Above the top drawer, the robot's conical cabinet ends in a sloping ledge with a sensor window on it. Design the cover that forms this last strip of the front and the ledge.

Heights are from the floor, the rest from the robot's upright axis.
- The cone's outer radius is 222.8 mm at 867 mm height and shrinks by 0.016 mm per millimetre. The drawer front below ends at 866.15 mm.
- The window is bonded on a flat that passes through 899 mm height at 222 mm ahead and rises rearwards at 17.5 degrees. Its front wall is at 213 mm radius, and it reaches 138 mm to each side.
- The hood begins 146 mm ahead of the axis. The side covers begin 141.6 mm from the middle.
- A rib 170 mm wide, at 872 to 880 mm height, is bonded behind and holds the cover.

People push against it with up to 80 N. 300 a year.

Front strip and ledge are best made in one piece, so there is no seam under the window for water to enter. I vacuum-form it from 4 mm ABS over a male tool; the bend into the ledge stretches the sheet, and about 3 mm is left. Pulled off forwards, the ledge's own slope of 17.5 degrees serves as draft.

The edge between front and ledge is rounded to 6 mm. The round ends ahead of the window's front wall, so that wall stands on a true flat. At the rear, the ledge begins to round down 151 mm ahead of the axis and has dropped 0.2 mm at its end; the adhesive under the window's side walls fills that. The ledge runs back to 147 mm ahead of the axis, 1 mm short of the hood.

Below, the cover stops 1.7 mm above the drawer front, because that one moves. The side covers are fixed, so there the joint is only 0.2 mm. No screw shows: the rib is bonded behind, and a push of 80 N at its height presses the cover onto it over some 1,400 mm², which is under 0.1 MPa. Most of the front stands above the rib, though. Its upper edge climbs from 19 mm above the rib's middle at the centre to 34 mm at the cover's ends, which also reach some 65 mm past the rib. A push at such a corner tilts the cover with 80 N x 34 mm = 2,720 N mm and, about the middle of the rib's last 80 mm, swings it with 80 N x 105 mm = 8,400 N mm. If only those 80 mm of the 8 mm high rib carry that, the bond's lower edge is pulled with 3.2 + 1.0 - 0.1, or about 4 MPa; methacrylate adhesive on ABS bears at least twice that. Paint finishes it.

The model, in build123d:

```python
"""Front band."""

import functools
import math
from build123d import *

REAR = (1, 0, 0)
LEFT = (0, -1, 0)
SIDES = (-1, 1)
WALL = 3  # plastic covers
SKIN_GAP = 1.5
TRIM = 0.1
RIM_Z = 240
RIM_R = 252
CONE_R, CONE_Z, TAPER = 232, 290, 0.016
FLARE_R, FLARE_Z = 60, 296
FLAT_Y, SCOOP_R, SCOOP_Z, FLAT_EDGE = 173, 90, 362, 16
LEDGE_FRONT, LEDGE_SLOPE, RIDGE_X, RIDGE_R = (-222, 899), 17.5, -136, 30
LEDGE_REAR = ((10, 831), (260, 722))  # the top edge falls along an arc through these
LEDGE_EDGE = 6
FRONT_Y = 140
SPLIT_Y = FRONT_Y + SKIN_GAP  # the skins part in line with the drawers' edges
DRAWER_PITCH = 216
SEAMS = (CONE_Z, CONE_Z + DRAWER_PITCH, CONE_Z + 2 * DRAWER_PITCH, 867)
HOOD_FRONT = -146
HEAD_Z = 1076


def tan(angle):
    return math.tan(math.radians(angle))


def cone_r(z):
    return CONE_R - (z - CONE_Z) * TAPER


def block(x, y, z, mode=Mode.ADD):
    """A box between two values on each axis."""
    with Locations((min(x), min(y), min(z))):
        Box(*(abs(b - a) for a, b in (x, y, z)), align=Align.MIN, mode=mode)


@functools.cache
def cabinet(w=0, draft=0):
    """The cabinet as a solid, w inside its skin. With draft, its top falls toward the left side."""
    low, high = RIM_Z - 30, SEAMS[3] + 90
    flare = Vector(cone_r(FLARE_Z) + FLARE_R, FLARE_Z)
    root, mid, foot = (flare + Vector(-FLARE_R - w, 0).rotate(Axis.Z, a) for a in (-math.degrees(TAPER), 25, 55))
    ridge = (RIDGE_X, LEDGE_FRONT[1] + (RIDGE_X - LEDGE_FRONT[0]) * tan(LEDGE_SLOPE))
    nose = (LEDGE_FRONT[0] - 50, LEDGE_FRONT[1] - 50 * tan(LEDGE_SLOPE))
    with BuildPart() as body:
        with BuildSketch(Plane.XZ):
            with BuildLine():
                ThreePointArc(root, mid, foot)
                Polyline(foot, (foot.X, low), (0, low), (0, high), (cone_r(high) - w, high), root)
            make_face()
        revolve(axis=Axis.Z)
        with BuildSketch(Plane.YZ):
            with Locations(*((s * (FLAT_Y + SCOOP_R), high) for s in SIDES)):
                SlotCenterToCenter(2 * (high - SCOOP_Z), 2 * (SCOOP_R + w), rotation=90)
        extrude(amount=2 * RIM_R, both=True, mode=Mode.SUBTRACT)
        fillet(body.edges().filter_by(GeomType.BSPLINE), FLAT_EDGE - w)
        way = Vector(0, 1, tan(draft))
        with BuildSketch(Plane(Vector(0, -SPLIT_Y, 0) - way * 150, x_dir=REAR, z_dir=LEFT)) as side:
            with BuildLine():
                Polyline(LEDGE_REAR[1], (LEDGE_REAR[1][0] + 20, low - 20), (nose[0], low - 20), nose, ridge)
                ThreePointArc(ridge, *LEDGE_REAR)
            make_face()
            fillet(side.vertices().sort_by(Axis.Y)[-1], RIDGE_R)
            if w:
                offset(amount=-w, kind=Kind.INTERSECTION)
        extrude(amount=600, dir=way, mode=Mode.INTERSECT)
        top = body.faces().filter_by(lambda f: f.center().Z > LEDGE_REAR[1][1] and f.normal_at().Z > 0.7)
        fillet([e for e in top.edges() if sum(e in f.edges() for f in top) == 1], LEDGE_EDGE - w)
    return body.part


x = (-300, HOOD_FRONT - 1)
y = (-SPLIT_Y, SPLIT_Y)
z = (SEAMS[3] + SKIN_GAP / 2, HEAD_Z)
draft = 0

with BuildPart() as part:
    add(cabinet(0, draft))
    block(x, (y[0] + TRIM, y[1] - TRIM), (z[0] + TRIM, z[1] - TRIM), Mode.INTERSECT)
    add(cabinet(WALL, draft), mode=Mode.SUBTRACT)

result = part.part
```
